Two of these, one above the other and 41 mm apart, form the parallelogram that keeps a balance's hanger upright. That makes 40,000 a year, all alike. They must let the hanger move 0.02 mm up and down without friction and with hardly any force.

Datum: the middle of the part, y toward the fixed frame. M3 screws hold it at x ±26, y ±37.5, to the frame at one end and the hanger at the other. Both seats end about 33 mm from the middle.

The pan's centre lies 11 mm in front of the line on which its load is carried. With 220 g standing another 39 mm forward, each guide takes 2.16 x 50 / 41 = 2.6 N along its length, as a pull or a push; with the dead load it is about 3 N.

Several things pass through its plane:
- a 7 mm peg at (0, −44)
- above, two springs with 7 mm washers at (±16.5, 37.5)
- below, three 9.6 mm pads at (±11, −16) and (0, 45)

It works at 10 to 30 °C, under a cover.

A guide has to be stiff along its length and limp up and down. I blank it from 0.8 mm beryllium copper and grind four hinges from both faces to 0.08 mm, over a length of 1 mm. Beryllium dust harms the lungs for good, so they must be ground wet and under extraction. A hinge's bending stiffness goes with the cube of its thickness, so these are a thousand times softer than the full strip, while the screwed ends stay stiff and flat.

The hinges lie right beside the seats, 65 mm apart. A movement of 0.02 mm turns them by 0.02 / 65 = 0.0003 rad, which bends them to about 0.04 x 0.0003 x 131,000 = 1.6 MPa. The 3 N is shared by two legs, each 9 mm wide: 3 / (2 x 9 x 0.08) = 2.1 MPa.

Between the legs each end is open over 43 mm, which clears the peg at one end and the springs or the rear pad at the other. A window of 36 x 44 mm lets the two front pads through. The outline is symmetrical both ways, so one part fits above and below.

The model, in FreeCAD:

```python
"""Guide."""

import FreeCAD as App
import Part
from FreeCAD import Vector

SIDES = (-1, 1)
CELL_W = 64
FLEX_T, HINGE_T, HINGE_L = 0.8, 0.08, 1  # stiff strip, ground thin at the hinges
LOAD_Y = 46
ANCHOR_Y = 112
GUIDE_X, GUIDE_W, GUIDE_LEG, PAD, GUIDE_WINDOW = 26, 61, 4, 9, (36, 44)
GUIDE_L = ANCHOR_Y - LOAD_Y
GUIDE_HINGES = [s * (GUIDE_L - HINGE_L) / 2 for s in SIDES]


def quartered(corner):
    return [(s * x, t * y) for s, t, way in ((1, 1, 1), (-1, 1, -1), (-1, -1, 1), (1, -1, -1)) for x, y in corner[::way]]


GUIDE = quartered([(GUIDE_W / 2, GUIDE_L / 2 + PAD), (GUIDE_X - PAD / 2, GUIDE_L / 2 + PAD), (GUIDE_X - PAD / 2, GUIDE_L / 2 - GUIDE_LEG)])
GUIDE_HOLES, FLEX_R = quartered([(GUIDE_X, (GUIDE_L + PAD) / 2)]), 0.5


def round_corners(plate, radius):
    return plate.makeFillet(radius, [e for e in plate.Edges if e.BoundBox.ZLength > FLEX_T / 2])


def flexure(outline, screws, hinges):
    points = [Vector(x, y, 0) for x, y in outline]
    flat = Part.Face(Part.makePolygon(points + points[:1]))
    part = round_corners(flat.extrude(Vector(0, 0, FLEX_T)), FLEX_R)
    cuts = [Part.makeCylinder(1.6, FLEX_T, Vector(x, y, 0)) for x, y in screws]
    ground = FLEX_T - HINGE_T
    for y in hinges:
        for z in (0, FLEX_T):
            cuts.append(Part.makeBox(CELL_W, HINGE_L, ground, Vector(-CELL_W / 2, y - HINGE_L / 2, z - ground / 2)))
    return part.cut(cuts)


window_w, window_l = GUIDE_WINDOW
window = round_corners(Part.makeBox(window_w, window_l, FLEX_T, Vector(-window_w / 2, -window_l / 2, 0)), 2)
guide = flexure(GUIDE, GUIDE_HOLES, GUIDE_HINGES).cut(window)

result = guide
Part.show(result)
```
